- Takes hold of parts up to 0.3 kg by vacuum at -60 kPa, in any attitude, with the part's centre up to 20 mm off the cup's axis.
- Must take up 4 mm of height difference and a slight tilt.
- Datum: front face of the stem's flange, z = 0, forward positive.
- Stem: flange 16.5 mm across and 1 mm thick, behind z = 0; shank 7 mm to z = 4; barb 9.5 mm there, tapering to 6 mm at z = 7.5.
- A fixed 23 mm nose ends at z = -5 when the cup is drawn back.
- Width at most 27 mm.
- The cylinder may press it on a part with up to 189 N.
- A wearing part, changed by hand without tools; 5,000 a year for new units.

Holding comes first. A 24 mm lip with a thin sealing edge encloses 23.4 mm, so it pulls π/4 × 23.4² × 0.06 = 26 N. That is nearly nine times the part's weight. Held from the side, an off-centre part also twists on the lip; a friction coefficient of (2.9 + 2.9 × 20 / 11.7) / 26 = 0.3 covers both.

One fold gives the movement. Its flanks are about 0.9 mm thick, and I expect some 5 mm of travel, to be tested. Behind it an 18 mm neck stays thick, since it takes the pressing load against the flange. I estimate that it holds about 145 N, short of the full 189 N, so hard pressing has to be limited or proved by test. A skirt reaches 1.5 mm back over the flange and keeps the neck centred.

The throat is 6.6 mm, stretched on the 7 mm shank, and the barb holds behind its step.

I use compression-moulded silicone, soft enough to seal and to strip off its core. The waist, 14 mm inside, must stretch over the fold's 21 mm core, by about half.

The model, in CadQuery:

```python
"""Suction cup."""

import cadquery as cq

EDGE = 0.3  # lead-ins and broken edges
FLANGE_D = 16.5  # backs the cup's neck against the full thrust
SHANK_D = 7
SHANK_L = 4
CUP_L = 22.5
NECK_D = 18
NECK_L = 9
SKIRT_L = 1.5  # the neck reaches back over the stem's flange
SKIRT_BORE = FLANGE_D + 0.1
ROOT_D = 13
ROOT_Z = 10.5
FOLD_D = 25
FOLD_Z = 15
WAIST_D = 15
WAIST_Z = 18
LIP_D = 24
LIP_L = 0.5
LIP_LAND = 0.3
CUP_WALL = 1.6  # along the radius; about 0.9 through the flanks
CREST_R = 1.5
VALLEY_R = 0.6
THROAT_D = SHANK_D - 0.4  # stretched over the stem


def half_section(*corners):
    """Sketch to revolve about Z, through corners (diameter, z) or (diameter, z, fillet radius)."""
    points = [(d / 2, z) for d, z, *_ in corners]
    sketch = cq.Sketch().polygon(points + points[:1])
    for d, z, radius in (corner for corner in corners if len(corner) == 3):
        corner_point = cq.selectors.NearestToPointSelector((d / 2, z, 0))
        sketch = sketch.reset().vertices(corner_point).fillet(radius)
    return sketch.reset()


def turned(*corners):
    """Solid of revolution about Z with the half section through the corners."""
    return cq.Workplane("XZ").placeSketch(half_section(*corners)).revolve(360, (0, 0, 0), (0, 1, 0))


inset = 2 * CUP_WALL

# Neck, fold and lip
cup = turned((0, -SKIRT_L), (NECK_D, -SKIRT_L, EDGE), (NECK_D, NECK_L, VALLEY_R),
             (ROOT_D, NECK_L, VALLEY_R), (ROOT_D, ROOT_Z, VALLEY_R), (FOLD_D, FOLD_Z, CREST_R),
             (WAIST_D, WAIST_Z, VALLEY_R), (LIP_D, CUP_L - LIP_L), (LIP_D, CUP_L), (0, CUP_L))
cup = cup.cut(cq.Workplane("XY", origin=(0, 0, -SKIRT_L)).circle(SKIRT_BORE / 2).extrude(SKIRT_L))

# Throat, the step that the barb holds, and the inside of the bellows
cup = cup.cut(turned((0, 0), (THROAT_D, 0), (THROAT_D, SHANK_L), (ROOT_D - inset, SHANK_L),
                     (ROOT_D - inset, ROOT_Z, CREST_R), (FOLD_D - inset, FOLD_Z, VALLEY_R),
                     (WAIST_D - inset, WAIST_Z, CREST_R), (LIP_D - 2 * LIP_LAND, CUP_L), (0, CUP_L)))
throat_rim = cq.selectors.BoxSelector((-SHANK_D, -SHANK_D, -0.1), (SHANK_D, SHANK_D, 0.1), boundingbox=True)
cup = cup.edges(throat_rim).edges(cq.selectors.RadiusNthSelector(0)).fillet(VALLEY_R)

result = cup
```
